Four leads run through a robot's forearm in a loose hose and twist as the forearm rolls, 210° either way. Where they enter the wrist fork they must be held fast, so that no twist or pull reaches the motors' plugs.

- The fork has a round seat on the roll axis, 62 mm across and 12 mm deep, open toward the hose.
- Two leads are 5 mm thick and two are 4 mm. They pass close to the axis.
- The hose is 14 mm outside. It must be held here and turn with the fork.
- Dust from the forearm should not pass.
- There is grease mist, and the arm moves all day.
- One part does all this; 400 are needed a year.

Holding four leads and a hose without cutting into them is a job for rubber, and grease mist points to NBR. I press it in a single-cavity mould.

The body is a disc 12 mm thick and 63.2 mm across. That is 0.6 mm more than the seat on each side, so the fork squeezes it. The squeeze holds it in place and closes the rubber on the leads.

Four holes of the leads' own diameters stand in a square, 3 mm either side of both centre lines. The 5 mm holes are on one diagonal and the 4 mm ones on the other, which leaves 1.5 mm of rubber between neighbours. So close to the axis, the leads twist about themselves and hardly bend.

Toward the forearm a socket stands out, 14 mm long, with a 14 mm bore and a 4 mm wall. The hose pushes in, and a cable tie round the socket grips it.

The leads have their plugs on, and plugs 15 and 19 mm wide can't pass holes of 4 and 5 mm. So after moulding, a knife slits the grommet over its whole height, through disc and socket, from the edge to one hole, and then through the disc from hole to hole to the last. The cut takes no rubber away, so the program doesn't draw it. The leads go in sideways, the one for the last hole first. The fork's squeeze shuts the slit in the disc against dust, and the cable tie shuts it in the socket.

CAD program (CadQuery, mm):

```python
"""Neck grommet."""

import cadquery as cq

NECK_SEAT = (62, 12)
HARNESS_SQUEEZE, HARNESS_GRIP = 0.6, 12
WRIST_HOSE, HOSE_SOCKET = 14, (22, 14)  # outside and length of the socket in which the neck's grommet grips the hose
WRIST_LEADS = [(-3, -3, 5), (3, 3, 5), (3, -3, 4), (-3, 3, 4)]  # power 5 and 6, encoder 5 and 6, in the fork's neck

# After moulding it is slit with a knife, from the edge to one hole and on from hole to hole, to go round the leads; the slit isn't drawn
grommet = cq.Workplane("XY").circle(NECK_SEAT[0] / 2 + HARNESS_SQUEEZE).extrude(HARNESS_GRIP)

for x, y, d in WRIST_LEADS:
    grommet = grommet.cut(cq.Workplane("XY").moveTo(x, y).circle(d / 2).extrude(HARNESS_GRIP))

socket = (
    cq.Workplane("XY")
    .workplane(offset=HARNESS_GRIP)
    .circle(HOSE_SOCKET[0] / 2)
    .circle(WRIST_HOSE / 2)
    .extrude(HOSE_SOCKET[1])
)

result = grommet.union(socket)
```
